Inside a robot finger's knuckle, a bronze sleeve drives a bevel gear through a thin wall. This part is the sleeve's bearing in that wall, and also takes the gear's thrust.

- Sleeve: phosphor bronze, 4.97 mm in diameter, greased, slow and often reversing.
- Wall: aluminium, 1.4 mm thick, with an 8.02 mm bore.
- The gear's back, 5.7 mm in diameter, runs 0.6 mm from the wall's near face.
- On the far side a fixed part stands 0.2 mm from the wall.
- The sleeve has a shoulder there, 5.98 mm in diameter, level with the wall's far face.
- Radial load: up to 190 N for a short time.
- The part must stay in the wall when the sleeve is drawn out.
- Quantity: 250 a year.

A flanged ball bearing of 5 x 8 x 2 mm would fit the hole, but it stands only 120 N and the sleeve brings 190. A plain bush spreads the load: 190 N over 5 mm of bore and the 1.7 mm that is left of its length after the chamfer is 22 MPa, which greased bronze on steel takes at this slow speed.

The sleeve is already bronze, so the bush is the hard partner. I turn it from 42CrMo4 bar as sold, at about 30 HRC, and ream the bore to 5 mm for 0.03 mm of play. Bore, outside and flange come from one chucking and so run true.

The flange is 0.55 mm thick, which leaves the gear 0.05 mm of float, and 8.8 mm across, so that it rests on the wall round the bore. The whole bush is 1.9 mm long and ends just inside the wall's far face, 0.05 mm clear of the sleeve's shoulder. It is bonded in by its 8 mm outside.

CAD program (FreeCAD, mm):

```python
"""Bulkhead bush. Of steel, bonded in the knuckle's bulkhead and greased: the bronze sleeve runs in it, and its flange backs the rear bevel."""

import FreeCAD as App
import Part
from FreeCAD import Vector

END_CHAMFER = 0.2
BEARING_BORE = 5
BEARING_D = 8
BEARING_W = 2
FLANGE_T = 0.6
BEVEL_FLOAT = 0.05
BULKHEAD_BUSH = (BEARING_W - 2 * BEVEL_FLOAT, 8.8, FLANGE_T - BEVEL_FLOAT)  # whole length with the flange, and the flange's diameter and thickness

length, flange_d, flange_t = BULKHEAD_BUSH
profile = Part.makePolygon([Vector(r, 0, z) for r, z in (
    (BEARING_BORE / 2, 0),
    (flange_d / 2, 0),
    (flange_d / 2, flange_t),
    (BEARING_D / 2, flange_t),
    (BEARING_D / 2, length - END_CHAMFER),
    (BEARING_D / 2 - END_CHAMFER, length),
    (BEARING_BORE / 2 + END_CHAMFER, length),
    (BEARING_BORE / 2, length - END_CHAMFER),
    (BEARING_BORE / 2, 0),
)])

result = Part.Face(profile).revolve(Vector(0, 0, 0), Vector(0, 0, 1), 360)
Part.show(result)
```
